A folding pot handle has a core of 3 mm spring wire and needs something to hold. Datum: its hinge line at mid-height.

The core is a loop. Its legs start 5 mm out, 19 mm above and below the datum, and close by 5.5° each. They turn 7° at 25 mm radius, bow at 104 mm and join upright, 105 mm from the hinge line, with 4.5 mm corner bends. Folded, the hollow side lies on a pot wall of 85 mm radius, between rims 25 mm above and 22.5 mm below the datum.

A second handle, identical but turned over, swings in from the other side until the two bowed backs meet. One bare hand squeezes both and lifts 36 N. The pot is at 100 °C, and flame beside it can bring the part to 150 °C. Packed, it may stand 25 mm off the wall. We need 100,000 a year.

Heat decides the material: phenolic does not melt and conducts poorly. It is moulded straight over the loop. I start it about 44 mm out, which leaves bare wire to shed the pot's heat.

The shape is a frame 72 mm long, bowed at 104 mm like the wire. Two rails, about 8 mm wide after draft, follow the legs. The frame is about 38 mm high at the root and 28 mm at the tip, and an 11 mm end bar covers the joining run. At 6.5 mm thick it keeps at least 1.6 mm of plastic round the wire, except at a recess in the end bar, where the mould's pin leaves a 1.5 mm hole. A thinner cross bar ties the rails near the root.

Top and bottom are symmetrical, so one mould serves both handles. The sides have 1.5° of draft, and the back edges are rounded at 0.9 mm. But the backs meet, so the hand presses on the hollow sides, and their edges are rounded at only 0.35 mm as drawn, those of the cross bar not at all. All of them, the cross bar's included, must be rounded at 0.9 mm too before the mould is made. Rows of small raised dots stand on the back.

CAD program (FreeCAD, mm):

```python
"""Pot grip. Its origin is its own middle, on the legs' bow at mid-height, 79 mm from the hinge line; the wire is first drawn from the hinge line."""

from math import asin, cos, degrees, hypot, radians, sin, sqrt, tan
import FreeCAD as App
import Part
from FreeCAD import Vector

DRAFT = 1.5
BRACKET_HEIGHT = 31
BOW = 104  # radius of legs and grips, so that they fold round the wall
LEAD_R, LEAD_ANGLE = 25, 7  # a short tighter bend after the knee keeps a folded leg off the wall
BOW_ANGLE = 54.5  # as far as the end bar
WIRE_D, WIRE_TAPER = 3, 5.5
KNEE = 1.5
KNEE_IN = 0.8  # a knee begins so far inside the hinge bracket on the pot's wall, whose end keeps the handle at its height
BARE, LENGTH, THICK = 20.5, 72, 6.5
ROOT_WIDTH, TIP_WIDTH, RAIL = 38.5, 28.5, 8.5
BAR, END = (4, 13), 11.5
ROOT_R, TIP_R = 2.5, 5.5
DOTS_FROM, BAR_DOTS = 24.5, 3
BACK_ROUND, FACE_ROUND, WINDOW_R = 0.9, 0.35, 1.3
BAR_BACK_STEP, BAR_FACE_STEP = 1, 0.45
DOT_R, DOT_H, RAIL_DOTS, DOT_PITCH, DOT_ROWS, BAR_DOT_PITCH = 0.75, 0.3, 6, 4.5, 3, 4
RECESS_D, RECESS_DEPTH = 3.4, 0.4
REST_D = 1.5  # left in the recess by the pin that steadies the wire in the mould

bend = KNEE * WIRE_D
knee = BRACKET_HEIGHT / 2 - KNEE_IN


def leg_plane():
    """The sloping plane of a wire's upper leg, from the end of its knee."""
    slope = App.Rotation(Vector(0, 1, 0), WIRE_TAPER)
    up = slope.multVec(Vector(0, 0, 1))
    return App.Placement(Vector(bend, 0, knee) + up * bend, slope)


def wire_path():
    """The upper half of a wire from the end of its lead: the leg falls, bows toward -y and turns down the end bar."""
    leg, lead, down = leg_plane(), radians(LEAD_ANGLE), Vector(0, 0, -1)

    def bow_point(angle):
        a = lead + radians(angle)
        x = (LEAD_R - BOW) * sin(lead) + BOW * sin(a)
        y = (LEAD_R - BOW) * cos(lead) - LEAD_R + BOW * cos(a)
        return leg.multVec(Vector(x, y, 0))

    bow = Part.Arc(bow_point(0), bow_point(BOW_ANGLE / 2), bow_point(BOW_ANGLE)).toShape()
    at, way = bow.valueAt(bow.LastParameter), bow.tangentAt(bow.LastParameter)
    inward = (down - way * way.dot(down)).normalize()
    angle = way.getAngle(down)

    def corner_point(a):
        return at + way * (bend * sin(a)) + inward * (bend * (1 - cos(a)))

    corner_end = corner_point(angle)
    corner = Part.Arc(at, corner_point(angle / 2), corner_end).toShape()
    return [bow, corner, Part.LineSegment(corner_end, Vector(corner_end.x, corner_end.y, 0)).toShape()]


def grip_on_wire(bow):
    """Where a grip sits on its wire: its middle lies on the legs' bow."""
    middle = (BARE + degrees(asin(LENGTH / 2 / BOW))) / BOW_ANGLE
    parameter = bow.FirstParameter + middle * (bow.LastParameter - bow.FirstParameter)
    at, way = bow.valueAt(parameter), bow.tangentAt(parameter)
    return App.Placement(Vector(at.x, at.y, 0), App.Rotation(Vector(1, 0, 0), Vector(way.x, way.y, 0)))


def bowed_slab(face, back):
    """What lies between two offsets from a grip's bowed middle surface."""
    base = Vector(0, -BOW, -BOW / 2)
    return Part.makeCylinder(BOW + back, BOW, base).cut(Part.makeCylinder(BOW + face, BOW, base))


def on_bow(x, z, rise):
    """A place on a grip, rise outside its bowed middle surface."""
    return Vector(x, sqrt((BOW + rise) ** 2 - x ** 2) - BOW, z)


def edges_at(shape, rise):
    """Picks the edges that lie on one bowed face."""
    return [
        e for e in shape.Edges
        if all(abs(hypot(p.x, p.y + BOW) - BOW - rise) < 0.01 for p in e.discretize(3))
    ]


def rounded_outline(corners, inset, y):
    """A closed outline at y, drawn in by inset, from corners (x, z, radius); hollow corners have a negative radius."""
    arcs = []
    for i, (x, z, r) in enumerate(corners):
        corner = Vector(x, y, z)
        before, after = corners[i - 1], corners[(i + 1) % len(corners)]
        to_before = (Vector(before[0], y, before[1]) - corner).normalize()
        to_after = (Vector(after[0], y, after[1]) - corner).normalize()
        half_angle = to_before.getAngle(to_after) / 2
        to_centre = (to_before + to_after).normalize()
        centre = corner + to_centre * (abs(r) / sin(half_angle))
        reach = abs(r) / tan(half_angle)
        points = (corner + to_before * reach, centre - to_centre * abs(r), corner + to_after * reach)
        arcs.append([centre + (p - centre) * (1 - inset / r) for p in points])
    edges = []
    for i, arc in enumerate(arcs):
        edges.append(Part.Arc(*arc).toShape())
        edges.append(Part.LineSegment(arc[2], arcs[(i + 1) % len(arcs)][0]).toShape())
    return Part.Wire(edges)


def grip_body(rest_x):
    """The root is at -x, the dotted back looks to +y, the hollow face to -y."""
    root, tip, half = -LENGTH / 2, LENGTH / 2, THICK / 2
    window = tip - END
    depth = BOW - (BOW ** 2 - tip ** 2) ** 0.5 + THICK
    height = depth + THICK
    narrowing = height * tan(radians(DRAFT))

    def edge(x):
        return (ROOT_WIDTH + (TIP_WIDTH - ROOT_WIDTH) * (x - root) / LENGTH) / 2

    # Two rails and the end bar
    side = [
        (window, edge(window) - RAIL, -WINDOW_R),
        (root, edge(root) - RAIL, ROOT_R),
        (root, edge(root), ROOT_R),
        (tip, edge(tip), TIP_R),
    ]
    corners = side + [(x, -z, r) for x, z, r in reversed(side)]
    outline = rounded_outline(corners, 0, -depth)
    narrowed = rounded_outline(corners, narrowing, height - depth)
    block = Part.makeLoft([outline, narrowed], True, True)
    frame = block.common(bowed_slab(-half, half)).removeSplitter()
    frame = frame.makeFillet(BACK_ROUND, edges_at(frame, half))
    frame = frame.makeFillet(FACE_ROUND, edges_at(frame, -half))

    # The thinner cross bar
    bar_x = root + sum(BAR) / 2
    bar_half = edge(bar_x) - RAIL / 2
    bar = Part.makeWedge(
        root + BAR[0], -depth, -bar_half, narrowing - bar_half, root + BAR[0] + narrowing,
        root + BAR[1], height - depth, bar_half, bar_half - narrowing, root + BAR[1] - narrowing,
    )
    bar = bar.common(bowed_slab(BAR_FACE_STEP - half, half - BAR_BACK_STEP)).removeSplitter()
    bar = bar.makeFillet(BACK_ROUND, edges_at(bar, half - BAR_BACK_STEP))

    # Dots on the back, and the round recess over the wire in the end bar
    rail_x = [root + DOTS_FROM + i * DOT_PITCH for i in range(RAIL_DOTS)]
    sunk = half + DOT_H - DOT_R
    dots = [
        on_bow(x, way * (edge(x) - RAIL / 2 + row * DOT_ROWS / 2), sunk)
        for x in rail_x
        for way in (1, -1)
        for row in (1, -1)
    ]
    dots += [
        on_bow(bar_x + row * DOT_ROWS / 2, (i - (BAR_DOTS - 1) / 2) * BAR_DOT_PITCH, sunk - BAR_BACK_STEP)
        for row in (1, -1)
        for i in range(BAR_DOTS)
    ]
    recess_at = on_bow(rest_x, 0, -half)
    out = (recess_at + Vector(0, BOW, 0)).normalize()
    recess = Part.makeCone(
        RECESS_D / 2 + RECESS_DEPTH / 2,
        RECESS_D / 2 - RECESS_DEPTH / 2,
        2 * RECESS_DEPTH,
        recess_at - out * RECESS_DEPTH,
        out,
    )
    body = frame.fuse(bar).removeSplitter()
    return body.multiFuse([Part.makeSphere(DOT_R, dot) for dot in dots]).removeSplitter().cut(recess)


path = wire_path()
bow = path[0]
start = bow.FirstParameter
profile = Part.Wire(Part.Circle(bow.valueAt(start), bow.tangentAt(start), WIRE_D / 2).toShape())
upper = Part.Wire(path).makePipeShell([profile], True, False)
wire = upper.fuse(upper.mirror(Vector(0, 0, 0), Vector(0, 0, 1))).removeSplitter()
to_grip = grip_on_wire(bow).inverse()
wire.Placement = to_grip.multiply(wire.Placement)

# The mould's pin, on which the wire rests in the middle of the end bar
rest = to_grip.multVec(path[-1].valueAt(path[-1].LastParameter))
rest_pin = Part.makeCylinder(REST_D / 2, THICK, rest, Vector(0, -1, 0))

result = grip_body(rest.x).cut(wire).cut(rest_pin).removeSplitter()
Part.show(result)
```
